Two of these hold a rover's battery down on its tray, also while the rover rides in a van.

- Battery: 140 mm wide, 70 mm high, 6.4 kg, in a plastic case with 3 mm chamfers. Rubber stops hold it lengthways.
- Tray: flat, with M4 threads 86.7 mm to either side of the battery's middle.
- The strap must hold the battery down and sideways, and come off with one hex key so that the battery can be changed.
- Load: jolts of 3 g upward, shared by two straps, so 94 N on each.
- Nothing may cut into the case.
- Dry, indoors.
- Needed: 4 a year.

A bridge of folded sheet does the whole job in one piece: a top that lies on the battery, two sides 0.2 mm clear of it, and two feet on the tray. Webbing would need a buckle and would give under a jolt.

It is 5052-H32, 1.5 mm thick and 25 mm wide, cut by laser and bent four times at an inside radius of 1.5 mm. The feet run 22 mm out from the sides, which leaves room for a screw's head beside the bend. They are folded first, while the sides still lie flat.

The laser leaves the edges square and sharp, and the top's two long ones lie on the plastic case, into which they could cut. So all edges are deburred and broken by 0.3 mm while the sheet is still flat, before it is folded.

The feet are the weak place. Each takes 47 N, 15.75 mm from its screw. Across the 4.5 mm hole that gives 47 × 15.75 / 7.7 mm³ = 96 MPa, half the sheet's yield of about 193.

The part in build123d (millimetres):

```python
"""Battery strap."""

from types import SimpleNamespace
from build123d import *

CLEAR = {3: 3.4, 4: 4.5, 5: 5.5, 6: 6.6, 8: 9}
SHEET = 1.5
BATTERY = SimpleNamespace(long=372, wide=140, high=70, at=(0, 100), straps=(-110, 110))
STRAP_W, STRAP_FOOT = 25, 22
UP = (Align.CENTER, Align.CENTER, Align.MIN)


def rounds(points, d, low, high, mode=Mode.ADD, on=Plane.XY):
    """Cylinders from low to high over a plane."""
    with Locations(*[on.location * Pos(x, y, min(low, high)) for x, y in points]):
        Cylinder(d / 2, abs(high - low), align=UP, mode=mode)


def holes(points, d, low, high, on=Plane.XY):
    rounds(points, d, low, high, Mode.SUBTRACT, on)


STRAP_HALF = BATTERY.wide / 2 + 0.2
STRAP_SCREW = STRAP_HALF + SHEET + STRAP_FOOT - 7


def folded(path, t, length):
    """Sheet folded along a centre line (y, z) with inside radii of one thickness, length long about x = 0."""
    with BuildPart() as sheet:
        with BuildSketch(Plane.YZ):
            with BuildLine():
                FilletPolyline(*path, radius=1.5 * t)
            trace(line_width=t)
        extrude(amount=length / 2, both=True)
    return sheet.part


side, top, foot = STRAP_HALF + SHEET / 2, BATTERY.high + SHEET / 2, STRAP_HALF + SHEET + STRAP_FOOT
# All edges are deburred and broken by 0.3 before folding, which isn't drawn: the top's long ones lie on the battery's case
with BuildPart() as strap:
    add(folded([(-foot, SHEET / 2), (-side, SHEET / 2), (-side, top), (side, top), (side, SHEET / 2), (foot, SHEET / 2)], SHEET, STRAP_W))
    holes([(0, -STRAP_SCREW), (0, STRAP_SCREW)], CLEAR[4], 0, SHEET)

result = strap.part
```
